Under the rear worktop of a cooking machine, a level support carries the pedestal of a lifting arm, with a 1.5 mm sheet and the pedestal's 4 mm base on top of it. With x from the arm's middle and y back from the body's front, it rests on two upright 4 mm plates whose outer faces are at x −130 and 105, has y 652 to 810 free, and takes four M8 bolts at x ±35, y 674 and 794, while two M8 stop bolts at x 0, y 688 and 772 may shift by 1.5 mm and must not touch it. A 28 mm hose bush at x −96, y 730, a 20 mm wire bush at x 88, y 790 and both runs of a roller chain at x 83, y 696 to 764, pass through; the chain can press the pedestal down with 1.4 kN at x 55, and 300 are built yearly.

The bolts come from above and nobody can hold nuts below, so the support must carry the threads. An 8 mm plate of stainless steel 304 gives M8 a full diameter of thread. It is laser-cut, then drilled and tapped in a jig.

The plate is 250 x 152 mm and stands 6 and 9 mm past the uprights, as a ledge for the weld seams.

The chain gets a slot of 24 x 80 mm, which is also the weakest section. With 1.4 kN between uprights 231 mm apart, the moment at the slot's edge is about 36 N m. The 72 mm of plate that remain there see 47 MPa.

The stop bolts pass through 12 mm holes: 2 mm of room each way, against 1.5 mm of shift. The bushes have holes of 28 and 20 mm.

CAD program (CadQuery, mm):

```python
"""Stand top."""

import math
import cadquery as cq

TOPS = 1.5  # work tops, well, shelf
PLATE = 4  # brackets and pads
CROSS_Y = 652
WOK_Y = 372
ARM_SEAM = 182
ARM_BEND_R, ARM_BEND, ARM_SHANK = 125, 40, 125  # its middle line
PEDESTAL_BOLTS = [(x, y) for x in (-35, 35) for y in (674, 794)]
PEDESTAL_PLAY = 1.5  # each way, to centre the head over the wok
STOP_Y = 42
HOSE_WAY_X = -96
HOSE_WAY_D = 28
CHAIN_SLOT = (71, 95, 690, 770)
WIRE_WAY = (88, 790)
WIRE_WAY_D = 20
STAND_XS, STAND_TOP_T, STAND_BACK, LIFT_SPACER = (-130, 101), 8, 808, (90, 3)


def between(x0, x1, y0, y1, r):
    """A block as thick as the stand top, with its upright edges rounded."""
    return (
        cq.Workplane("XY", origin=(0, 0, STAND_TOP))
        .moveTo((x0 + x1) / 2, (y0 + y1) / 2)
        .rect(x1 - x0, y1 - y0)
        .extrude(STAND_TOP_T)
        .edges("|Z")
        .fillet(r)
    )


BEND_TANGENT = ARM_BEND_R * math.tan(math.radians(ARM_BEND / 2))
ARM_KNEE = ARM_SEAM + BEND_TANGENT
PIVOT_IN_ARM = ARM_KNEE + (BEND_TANGENT + ARM_SHANK) * math.cos(math.radians(ARM_BEND))
PIVOT_Y = WOK_Y + PIVOT_IN_ARM
LIFT_FACE = STAND_XS[1] + PLATE + LIFT_SPACER[1]

STOP_BOLTS = [(0, PIVOT_Y + s * STOP_Y) for s in (-1, 1)]
STAND_TOP = -TOPS - STAND_TOP_T

top = between(STAND_XS[0] - 6, LIFT_FACE + 6, CROSS_Y + 4, STAND_BACK, 4)

# The ways for hoses, wires and chain through the plates under the pedestal.
top = (
    top.cut(between(*CHAIN_SLOT, 6))
    .faces(">Z")
    .workplane(origin=(0, 0, 0))
    .pushPoints([(HOSE_WAY_X, PIVOT_Y)])
    .hole(HOSE_WAY_D)
    .pushPoints([WIRE_WAY])
    .hole(WIRE_WAY_D)
    .pushPoints(PEDESTAL_BOLTS)
    .hole(8)
    .pushPoints(STOP_BOLTS)
    .hole(8 + 2 * PEDESTAL_PLAY + 1)
)

result = top
```
